- All oil that a compressed air lubricator uses passes through this part first. It keeps dirt from a check valve and from a needle valve whose ring-shaped gap is 0.1 mm at most.
- Suction tube: 4.8 mm outside, 3.2 mm inside, leaning 8° from upright. Its cut lower end is the datum.
- Bowl: the rounded floor lies 8 mm beyond that end, measured along the tube. Oil must be able to flow in from the sides and from below.
- Oil moves in drops, drawn by a few kilopascals, so resistance must stay low even when part of the surface is dirty.
- Light mineral oil with possible traces of water, 0 to 50 °C. It should last without cleaning.
- 20,000 pieces a year.

Sintered bronze is filter and solid part in one, so no mesh or frame is needed. The powder is pressed only lightly, so that its pores stay open. How well they protect the 0.1 mm gap is to be tested.

The shape is two plain cylinders along one axis, which suits a press. The 3.2 mm shank fits the tube's bore and is 5 mm long, so the tube can be crimped onto it. The head is 6 mm across, 0.6 mm a side more than the tube, and stops against the tube's end.

The head is also 5 mm long. Its side and bottom offer π × 6 × 5 + 28 = 122 mm² to the oil, fifteen times the shank's section of 8 mm². Part of that surface can clog before the flow suffers. With the 8 degree lean, about 2 mm remains between the head's lowest edge and the bowl's floor.

CAD program (build123d, mm):

```python
"""Oil strainer."""

from math import radians, tan
from build123d import *

DEEP_DRAFT = 0.55
TUBE_D = 4.8
TUBE_WALL = 0.8
STRAINER_SHANK, STRAINER_L = TUBE_D - 2 * TUBE_WALL, 5


def lean(length, angle=DEEP_DRAFT):
    return abs(length) * tan(radians(angle))


def turned(*outline, mode=Mode.ADD):
    """Revolves an outline of (r, z) about z."""
    with BuildSketch(Plane.XZ) as section:
        Polygon(*outline, align=None)
    add(Solid.revolve(section.sketch.face(), 360, Axis.Z), mode=mode)


def peg(d, start, end, taper=0, mode=Mode.ADD):
    """A round boss or hole along z, d across at its start and narrowing toward its end."""
    turned((0, start), (d / 2, start), (d / 2 - lean(end - start, taper), end), (0, end), mode=mode)


with BuildPart() as strainer:
    peg(STRAINER_SHANK, 0, STRAINER_L)
    peg(TUBE_D + 1.2, 0, -STRAINER_L)

result = strainer.part
```
